An air cylinder shuts a swinging bag claw, and a toggle then locks it so that the bag stays held without air. This part joins the toggle's three pins. Positions with the claw shut, outward / up from the claw's shaft:

- Pin to the claw's two levers: 21.1 / 39.7 mm.
- Pin to two struts, which brace against the frame at −72 / 39.3: −30.2 / 43.2 mm.
- Pin to the cylinder's clevis: 34.1 / 75.4 mm.
- All pins are 16 mm and run in plain bushes, 18 mm outside and 15 mm long.
- Levers and struts leave 16 mm between them; the clevis leaves 16.2 mm.
- The claw's shaft is 35 mm thick between the levers, and the link swings down toward it as the claw opens.
- The bag tries to open the claw with up to 310 N m, which presses levers and struts toward each other. The cylinder lies level and gives 990 N pulling (to shut) and 1,180 N pushing; with the claw shut, its piston rests on the end cap.
- Dust; a cycle every 9 s.
- 240 a year.

The three pin positions decide when the toggle locks, so they must be exact to each other, while 0.5 mm either way is good enough for the outline. Its lower edge comes closest to the claw's shaft with the claw about 15° open: the link's middle line is then 33.7 mm from the shaft's axis, which leaves 33.7 − 15 − 17.5 = 1.2 mm. The link is laser-cut from 15 mm S355, and its three eyes are reamed in one jig. It fits the 16 mm gaps with 1 mm to spare.

The struts' line passes 8.1 mm from the levers' pin, so the end cap takes 8.1 / 35.7 = 0.23 of their force. They carry 310,000 / (45.7 − 0.23 x 75.4) = 10.9 kN. Each eye is 30 mm across round an 18 mm hole. Even counted only on the metal beside the hole, that gives 10,900 / (12 x 15) = 61 MPa. The bush sees 10,900 / (16 x 15) = 45 MPa.

The second arm, 38 mm long, leans on the cylinder with 0.23 x 10.9 = 2.5 kN, which bends the lever eye's section with about 50 MPa. Both arms keep the eyes' full 30 mm width, and a 6 mm radius softens the inner corner where they meet.

The model, in build123d:

```python
"""Toggle link. Its origin lies on the claw's shaft."""

import math
from build123d import *

def polar(r, angle, z=0):
    return (r * math.cos(math.radians(angle)), r * math.sin(math.radians(angle)), z)


UCP204 = dict(bore=20, height=33.3, length=127, width=38, bolts=95, foot=14, top=65, body=26, seat=47, ring=31, short=12.7, rim=28.2)
CARRIER_T = 12
CLAW_X = 145
LEVER_L = 45
LEVER_ANGLE = 62  # above the level, when shut
LEVER_PIN = 16
TOGGLE_T = 15
TOGGLE_EYE = 15
TOGGLE_HORN = (38, 70)  # the link's arm for the clevis: length, and angle above the level
STRUT_L = 42
OVER_CENTRE = 5  # degrees at the strut
TOGGLE_LUG_X = 73
STRUT_AT = Vector(TOGGLE_LUG_X - CLAW_X, UCP204["height"] + CARRIER_T / 2)  # the four pins, outward and up from the claw's shaft
LEVER_AT = Vector(polar(LEVER_L, LEVER_ANGLE))
KNEE_AT = STRUT_AT + (LEVER_AT - STRUT_AT).normalized().rotate(Axis.Z, OVER_CENTRE) * STRUT_L
CLEVIS_AT = LEVER_AT + Vector(polar(*TOGGLE_HORN))

with BuildPart() as link:
    with BuildSketch() as view:
        for end in (KNEE_AT, CLEVIS_AT):
            SlotCenterPoint((LEVER_AT + end) / 2, end, 2 * TOGGLE_EYE)
        fillet(view.vertices().sort_by_distance((KNEE_AT + CLEVIS_AT) / 2)[0], 6)
        with Locations(KNEE_AT, LEVER_AT, CLEVIS_AT):
            Circle(LEVER_PIN / 2 + 1, mode=Mode.SUBTRACT)
    extrude(amount=TOGGLE_T / 2, both=True)

result = link.part
```
